- Pulley at the head of a stacker's rising mast. A lift chain and a thin sensor cable turn over it by 180°.
- 120 a year, two per truck.
- Leaf chain LH1023: pitch 15.875, plates 15.1 deep, about 15.4 wide over the pins, 5.4 kN in each run. ISO 4347 asks for a tread of at least five pitches.
- Cable: 5 mm, highly flexible. It must travel exactly as far as the chain.
- Both have their runs 94 mm apart, centre to centre.
- Runs on two ball bearings 30 x 62 x 16, side by side on a fixed stub. From the first bearing's outer face, the chain's middle is at 16 and the cable's at 31.5.
- A 12 mm bar that keeps a slack chain in place stands 63 mm from the axis.
- Turns at about 12 rpm, indoors, greased chain.

Both runs pull the same way, so the pulley presses on its bearings with 10.9 kN. With the chain groove midway between them, each takes half.

The tread is 79.5 mm, just over five pitches (79.4), and with plates of 15.1 the chain's middle runs at 39.75 + 7.55 = 47.3 mm. The cable groove is 89.6 at its floor, which puts the cable's centre on the same radius. Both have their runs 94.6 apart, 0.3 a side over the 94 asked for, and travel alike. Exactly 94 would take a tread of 94 - 15.1 = 78.9, which is under five pitches. A tread of 81 with a cable groove of 89 would suit plates 13 deep; with these the chain's middle would run at 48.05 and the cable at 47, so the pulley would turn 2.2% too slowly for the cable, which would slip 22 mm in its groove for each metre of travel.

The rim is 106, which stands 13.25 over the tread, most of the depth of the chain, and stays 4 clear of the keeper bar. Between tread and bearing seat 8.75 mm of steel remains.

Turned from C45: grooves, the 62 mm seat and the circlip groove come in one chucking, so the tread runs true to the bearings. A lip at one end and the circlip at the other hold the outer rings. Then it is faced, tumbled and blackened.

The model, in FreeCAD:

```python
"""Chain pulley."""

import FreeCAD as App
import Part
from FreeCAD import Vector

SEAT_GRIP = 0.02
BALL_6206 = (30, 62, 16, 40.3)
PULLEY_R = 47.3  # to the middle of chain and cable alike; it just leaves the chain a tread of five pitches
PULLEY_Y = 206
CHAIN_Y = 190
CHAIN_D = 15.1  # the depth of its plates
CORD_Y, CORD_D = 174.5, 5  # the carriage's cables are of the highly flexible kind, and bend at 9 diameters


def make_chain_pulley():
    """One groove for the leaf chain, midway between the bearings, and one for a cable to the carriage."""
    seat, width, rim, chain, cord = (BALL_6206[1] - SEAT_GRIP) / 2, 2 * BALL_6206[2], PULLEY_R + 5.7, PULLEY_Y - CHAIN_Y, PULLEY_Y - CORD_Y
    tread, groove = PULLEY_R - CHAIN_D / 2, PULLEY_R - CORD_D / 2
    # (radius, z)
    corners = [
        (28, -3), (37, -3), (38, -2), (38, 3),
        (rim - 1, 3), (rim, 4),
        (rim, chain - 8.5), (tread, chain - 8.5), (tread, chain + 8.5), (rim, chain + 8.5),
        (rim, cord - 3), (groove, cord - 3), (groove, cord + 3), (rim, cord + 3),
        (rim, 38), (rim - 1, 39),
        (seat + 0.5, 39), (seat, 38.5),
        (seat, width + 2.15), (32.5, width + 2.15), (32.5, width), (seat, width),
        (seat, 0), (28, 0),
    ]
    points = [Vector(r, 0, z) for r, z in corners]
    profile = Part.Face(Part.makePolygon(points + points[:1]))
    return profile.revolve(Vector(0, 0, 0), Vector(0, 0, 1), 360)


result = make_chain_pulley()
Part.show(result)
```
